- Ties a swinging weight's lace to the side of a turning drum.
- Datum: a flat pad on the drum's zinc wall, 5.5 mm across; outward is positive.
- Under the pad: a hole tapped M3 x 0.5, 5.6 mm deep and open at its end. A paper roll turns with the drum 6 mm below the datum and must not be touched.
- Lace: flat suede, 2.4 x 1.2 mm, threaded through once and knotted. Its bend must not be cut.
- Loads: about 0.3 N in use, at up to 200 rpm; a 30 N tug in any direction.
- Room: 12 mm from the pad to the side of the gift box.
- Touched by sweaty fingers.
- 20,000 a year.

The tug across the stem is the hard case, so the hole sits low, with its middle 2.5 mm above the pad. The thread relief is the weakest section, 2.2 mm across and 1.2 mm long. Even if the shoulder carried nothing, the stress at its far end is 30 x 3.7 / 1.05 = 106 MPa, which brass C360 stands.

It is turned from bar as a 5.4 mm ball on a 4.4 mm collar, and threaded. Two flats mill it to an eye 3 mm thick and give a tool something to hold as it is screwed in. The stem is 5.5 mm long, so it stops 0.5 mm short of the roll.

The hole is 3 mm, as the lace measures 2.7 mm corner to corner. Chamfers of 0.3 mm on both sides and tumbling take off the edges that would cut the suede. Plating and lacquer keep sweat off. The top is 5.2 mm above the pad.

The model, in FreeCAD:

```python
"""Lug. Drawn from the collar's underside; the hole lies along X."""

import FreeCAD as App
import Part
from FreeCAD import Vector

EDGE = 0.3  # chamfer of turned pieces
LUG_D, LUG_T, LUG_HOLE, LUG_Z = 5.4, 3, 3, 2.5
LUG_COLLAR_D = 4.4
LUG_THREAD = 3
LUG_L = 5.5
LUG_RELIEF_D = 2.2
LUG_RELIEF_W = 1.2

thread = Part.makeCylinder(
    LUG_THREAD / 2, LUG_L - LUG_RELIEF_W, Vector(0, 0, -LUG_L)
)
thread = thread.makeChamfer(
    EDGE, [e for e in thread.Edges if e.BoundBox.ZMax < -LUG_L + EDGE]
)

ball = Part.makeSphere(LUG_D / 2, Vector(0, 0, LUG_Z))
collar = Part.makeCylinder(LUG_COLLAR_D / 2, LUG_Z)
slab = Part.makeBox(
    LUG_T, 2 * LUG_D, 2 * LUG_D, Vector(-LUG_T / 2, -LUG_D, -LUG_D)
)
relief = Part.makeCylinder(
    LUG_RELIEF_D / 2, LUG_L - EDGE, Vector(0, 0, -LUG_L + EDGE)
)
lug = ball.fuse(collar).common(slab).multiFuse([relief, thread])

hole = Part.makeCylinder(
    LUG_HOLE / 2, 2 * LUG_T, Vector(-LUG_T, 0, LUG_Z), Vector(1, 0, 0)
)
lug = lug.cut(hole)

for side in (-1, 1):
    chamfer = Part.makeCone(
        LUG_HOLE / 2 + EDGE,
        LUG_HOLE / 2,
        EDGE,
        Vector(side * LUG_T / 2, 0, LUG_Z),
        Vector(-side, 0, 0),
    )
    lug = lug.cut(chamfer)  # spares the lace

result = lug.removeSplitter()
Part.show(result)
```
